Wanted: the spring catch that keeps a power module in its bay until a thumb releases it. Datum: x from the module's middle, y back from its front face, z from the catch's mid-height.

The module's right wall spans x 35.95–36.75. It has two 2 mm rivet holes at y 29.6, z ±3.5, and openings at y 5.6–16.7, z 4.7–6.6 above and below the middle. The bay's sheet has slots at z ±6 with front edges at y 6. Engage by 2 to 3, snap in unaided, and release with 25 N at most.

The front wall's opening is 16.6 high and starts at x 29.8. The inlet's flange ends at x 29.4, 3 in front. A fitted mains plug reaches about x 25.6 and must block release. A plastic thumb piece, about 20 long, will be moulded on in front, within 35 of the face. Someone may pull the module with 100 N while it is latched. 50,000 a year.

The leaf lies flat inside the wall, riveted at its rear end, with two teeth bent out through the openings. Each tooth is 3 proud, with a ramp toward the rear for snapping in and a square face at y 6.3. A pull on the latched module turns the leaf outward, against the wall.

Freeing the teeth takes 0.19 rad over about 11 mm of flexing length. With 0.6 strip that needs 17 N at the thumb and gives about 1,040 MPa; 0.8 strip would need 41 N. So it is stainless 420, formed soft in a progressive die and then hardened to about 50 HRC. Behind the teeth the leaf widens toward the rivets, which keeps the stress even.

In front of the wall the leaf cranks inward to x 30.6. The thumb piece then stands close to the plug, which blocks it long before the 8 mm it must travel. Two 3 mm holes key the plastic.

CAD program (OpenSCAD, mm):

```openscad
// Latch leaf. About the middle of its height.

$fn = 96;

WIDTH = 73.5;
T = 0.8; // sheet
RIGHT = WIDTH / 2;
RIVET_SINK = [3.4, 2.1, 120];
LEAF_T = 0.6;
LEAF_R = 0.9;
LEAF_W = 15.5;
LATCH_Z = 19.5;
LEAF_END = 34;
LEAF_KNEE = -7.2;
PRONG_X = 30.6;
LEAF_X = RIGHT - T - LEAF_T / 2;
TOOTH_Z = 6;
TOOTH_FROM = 6.3;
TOOTH_TO = 16.3;
TOOTH_PROUD = 3;
LATCH_RIVETS = [for (dz = [3.5, -3.5]) [29.6, LATCH_Z + dz]];
THUMB = [20, 17.4, 3.4];
THUMB_Y = -8.8;

root = TOOTH_Z - LEAF_R - LEAF_T / 2;
tip = THUMB_Y - THUMB[0] + 2;
heel = LEAF_X + LEAF_T / 2 + LEAF_R;
half = LEAF_T / 2;
// bend radii
middle = LEAF_R + half;
outer = LEAF_R + LEAF_T;
peak = RIGHT + TOOTH_PROUD;
eps = 0.01;

// points of a quarter bend
function bend(centre, r, from, to, steps = $fn / 4) =
    [for (i = [0:steps])
        let (a = from + (to - from) * i / steps)
        centre + r * [cos(a), sin(a)]];

// Stands a profile in y and z, extruded to the right from x.
module side(x, length) {
    translate([x, 0, 0])
        rotate([90, 0, 90])
            linear_extrude(length)
                children();
}

module both_edges() {
    children();
    mirror([0, 0, 1]) children();
}

// the bent strip
module strip() {
    knee = [LEAF_X - middle, LEAF_KNEE + middle];
    prong = [PRONG_X + middle, LEAF_KNEE - middle];
    linear_extrude(LEAF_W, center = true)
        polygon(concat(
            [[LEAF_X - half, LEAF_END], [LEAF_X + half, LEAF_END]],
            bend(knee, outer, 0, -90),
            bend(prong, LEAF_R, 90, 180),
            [[PRONG_X + half, tip], [PRONG_X - half, tip]],
            bend(prong, outer, 180, 90),
            bend(knee, LEAF_R, -90, 0)
        ));
}

// relief for the teeth; behind it the leaf tapers, so that it bends evenly
module relief() {
    side(RIGHT - 10, 10) {
        polygon([
            [TOOTH_FROM - 0.8, LEAF_W / 2 + eps],
            [TOOTH_FROM - 0.8, root],
            [TOOTH_TO + 0.8, root],
            [LEAF_END, LEAF_W / 2],
            [LEAF_END, LEAF_W / 2 + eps]
        ]);
        translate([tip - eps, LEAF_W / 2 - 1])
            square([THUMB_Y - 2 - tip + eps, LEAF_W]);
    }
}

module holes() {
    side(RIGHT - 10, 10) {
        for (p = LATCH_RIVETS)
            translate([p[0], p[1] - LATCH_Z])
                circle(d = RIVET_SINK[1]);
        // they key the thumb tab
        for (y = [tip + 4, tip + 11])
            translate([y, 0])
                circle(1.5);
    }
}

module leaf() {
    difference() {
        strip();
        both_edges() relief();
        holes();
    }
}

// a tooth stands on a right-angle bend
module tooth() {
    intersection() {
        translate([0, TOOTH_TO + 1, 0])
            rotate([90, 0, 0])
                linear_extrude(TOOTH_TO - TOOTH_FROM + 2)
                    polygon(concat(
                        [[heel - outer, root - eps]],
                        bend([heel, root], outer, 180, 90),
                        [[peak + 1, root + outer], [peak + 1, root + LEAF_R]],
                        bend([heel, root], LEAF_R, 90, 180),
                        [[heel - LEAF_R, root - eps]]
                    ));
        linear_extrude(LEAF_W)
            polygon([
                [heel - outer - 1, TOOTH_FROM],
                [peak, TOOTH_FROM],
                [peak, TOOTH_FROM + 0.8],
                [heel, TOOTH_TO],
                [heel - outer - 1, TOOTH_TO]
            ]);
    }
}

union() {
    leaf();
    both_edges() tooth();
}
```
